A forearm swings about a vertical axis on top of an elbow. We need the shaft that joins it to the bearings, one per machine, 60 a year.

Measure down from the underside of the forearm's foot. The foot is 10 thick with a 30 mm pilot bore, and is held by four M8 x 20 screws at ±25 along the arm and ±41 across. The fixed housing starts 15 down. In it are a lip seal for a 55 shaft, from 15 to 23, and two 32009 taper bearings (45 x 75 x 20). The upper inner ring starts at 24 and the lower one ends at 102. A KMK 9 nut, M45 x 1.5 and 10 high, sets them. The housing's cap leaves room down to 118.

A friction ring, 110 outside and 86 inside, is pressed up against the shaft, 12 down, with 1,600 N. The tilting moment is 1.4 kN m.

The shaft is weakest at the upper bearing, where a solid 45 section carries the whole 1.4 kN m: 156 MPa. C45 stands that with margin. It is turned from one billet, so no weld lies near the seats.

A disc 112 across and 12 thick takes the forearm's screws, and its underside is the friction ring's track. The screws enter by 10 and stop 2 short of that track, though their threaded holes do open into it. A 29.7 pilot, 6 high, centres the foot.

Below the disc, a 55 land runs under the seal, and its shoulder stops the upper inner ring. The 45 journal is ground 0.02 under size, so the lower ring can slide while the nut sets the play. The M45 x 1.5 thread runs 2 past that ring's face, so the nut always closes on the ring. The end, 115 down, clears the cap by 3.

The model, in CadQuery:

```python
"""Swing spindle. z runs up, and the underside of the forearm's foot lies at z = 195; x runs along the arm."""

import cadquery as cq

SHAFT_FIT = -0.02


def corners(x, y):
    return [(-x, -y), (x, -y), (x, y), (-x, y)]


FOREARM_Z = 235
FOREARM_TUBE_SIZE = 60
SWING_BEARING_BORE, SWING_BEARING_WIDTH = 45, 20
SWING_HIGH = 151
SWING_SEAL_BORE = 55
PAD_T = 10
PAD_PILOT = 30
PAD_Z = FOREARM_Z - FOREARM_TUBE_SIZE / 2 - PAD_T
PAD_SCREWS = corners(25, 41)
SWING_END, SWING_DISC_T = 80, 12
SWING_JOURNAL_D = SWING_BEARING_BORE + SHAFT_FIT
SWING_JOURNAL_END = SWING_HIGH + SWING_BEARING_WIDTH
SWING_LAND_END = PAD_Z - SWING_DISC_T

edge = 1
journal_r = SWING_JOURNAL_D / 2
land_r = SWING_SEAL_BORE / 2
disc_r = 112 / 2
pilot_r = (PAD_PILOT - 0.3) / 2
top = PAD_Z + 6

# Half of the turned piece's section, in the XZ plane
spindle = (
    cq.Workplane("XZ")
    .polyline([
        (0, SWING_END),
        (journal_r - edge, SWING_END),
        (journal_r, SWING_END + edge),
        (journal_r, SWING_JOURNAL_END),
        (land_r - edge, SWING_JOURNAL_END),
        (land_r, SWING_JOURNAL_END + edge),
        (land_r, SWING_LAND_END),
        (disc_r - edge, SWING_LAND_END),
        (disc_r, SWING_LAND_END + edge),
        (disc_r, PAD_Z - edge),
        (disc_r - edge, PAD_Z),
        (pilot_r, PAD_Z),
        (pilot_r, top - edge),
        (pilot_r - edge, top),
        (0, top),
    ])
    .close()
    .revolve(360, (0, 0), (0, 1))
)

# M8 threads through the disc
screw_holes = (
    cq.Workplane("XY", origin=(0, 0, PAD_Z))
    .pushPoints(PAD_SCREWS)
    .circle(8 / 2)
    .extrude(-SWING_DISC_T)
)

result = spindle.cut(screw_holes)
```
